A reducer turns a wafer chuck through this coupling piece, which must also centre the shaft. Datum: the reducer's output face and axis.

- Reducer output: 54 across, pilot bore 29 x 2.5 deep, twelve M3 threads on a 40 circle. A hollow shaft of 24 stands 1 proud of the face.
- Chuck shaft: 15.98 mm, from above, with a 5 x 5 x 16 key centred 11 up and standing 2 proud. The key must be held without play.
- A sensor's tip looks at the axis from 20 mm away, 15 up, 150 degrees round from the key. It needs a metal mark once a turn, 1 mm from it.
- Room: 70 mm diameter, 29 high. An 8 mm port in the wall around it, 13 up on the key's side, lets a hex key in.
- Torque: 3.8 N m from the cut; the drive gives 24 N m rated and 54 N m at peak.
- Dry and enclosed. 40 a year.

True running comes first, so spigot, seat and bore are turned in one chucking from 42CrMo4 bar, which is bought quenched and tempered to a yield of at least 650 MPa. The keyway is broached and the holes are drilled in a jig.

The spigot is 28.98 mm in the 29 mm pilot. A 26 mm recess inside it clears the hollow shaft's end by 0.5 mm. The flange is 54 across and 6 thick, with twelve 3.4 mm holes.

The hub is 30 across and 20 high, which leaves 2 mm beside the M3 heads and takes the key's whole length. An M4 set screw presses on the key. A second M4 thread carries a cap screw whose 4 mm head ends 19 mm from the axis, 1 mm from the sensor.

The keyway is the weak spot. At 24 N m the key presses with 3000 N on 2 x 11 mm, or 136 MPa. At 54 N m that becomes 307 MPa, half as much again as the 205 MPa at which 304 yields. In 304, a jammed chuck at full drive would thus bruise the keyway and give the key play. The 42CrMo4 bears it at less than half its yield. This steel rusts, so the finished part is oiled; the flange's face is wiped dry before fitting, as it takes the torque by friction.

The part in OpenSCAD (millimetres):

```openscad
// Drive flange, from 42CrMo4 bar, quenched and tempered.

$fn = 96;
eps = 0.01;

CLEAR_3 = 3.4;  // clearance hole
CASE_H = 85;
OUTPUT_PCD = 40;
OUTPUT_Z = CASE_H + 20;
OUTPUT_PILOT = [29, 2.5];
HOME_ANGLE = 60;
HOME_Z = 120;
SHAFT_TAIL = 16;
KEY_Z = OUTPUT_Z + 11;
KEYWAY = [16, 5];
HUB_KEYWAY = 2.3;

HUB_D = 30;
HUB_L = 20;
HUB_FLANGE = 6;
FLANGE_D = 54;
EDGE = 0.2;

// diameter, depth, height
HUB_SCREW = [4, HUB_D / 2 - SHAFT_TAIL / 2, KEY_Z - OUTPUT_Z + 2];
INDEX_THREAD = [4, HUB_SCREW[1] + 2, HOME_Z - OUTPUT_Z];

// The turned blank, bored for the shaft, with both ends chamfered.
module blank() {
    bore_r = SHAFT_TAIL / 2;
    spigot_r = (OUTPUT_PILOT[0] - 0.02) / 2;  // its spigot centres it on the reducer's output
    hub_r = HUB_D / 2;
    start = 0.2 - OUTPUT_PILOT[1];

    rotate_extrude()
        polygon([
            [bore_r, start],
            [spigot_r - EDGE, start],
            [spigot_r, start + EDGE],
            [spigot_r, 0],
            [FLANGE_D / 2, 0],
            [FLANGE_D / 2, HUB_FLANGE],
            [hub_r, HUB_FLANGE],
            [hub_r, HUB_L - EDGE],
            [hub_r - EDGE, HUB_L],
            [bore_r, HUB_L]
        ]);
}

// A hole drilled from the hub's surface towards its axis.
module radial_hole(hole, angle = 0) {
    rotate([0, 0, angle])
        translate([HUB_D / 2 - hole[1], 0, hole[2]])
            rotate([0, 90, 0])
                cylinder(d = hole[0], h = hole[1] + eps);
}

difference() {
    blank();

    // clears the reducer's hollow shaft
    translate([0, 0, -OUTPUT_PILOT[1]])
        cylinder(d = 26, h = OUTPUT_PILOT[1] + 1.5);

    // keyway
    translate([0, -KEYWAY[1] / 2, 0])
        cube([SHAFT_TAIL / 2 + HUB_KEYWAY, KEYWAY[1], HUB_L + eps]);

    // screws to the reducer's output
    for (k = [0:11])
        rotate([0, 0, 360 * k / 12])
            translate([OUTPUT_PCD / 2, 0, -eps])
                cylinder(d = CLEAR_3, h = HUB_FLANGE + 2 * eps);

    radial_hole(HUB_SCREW);
    radial_hole(INDEX_THREAD, HOME_ANGLE + 90);
}
```
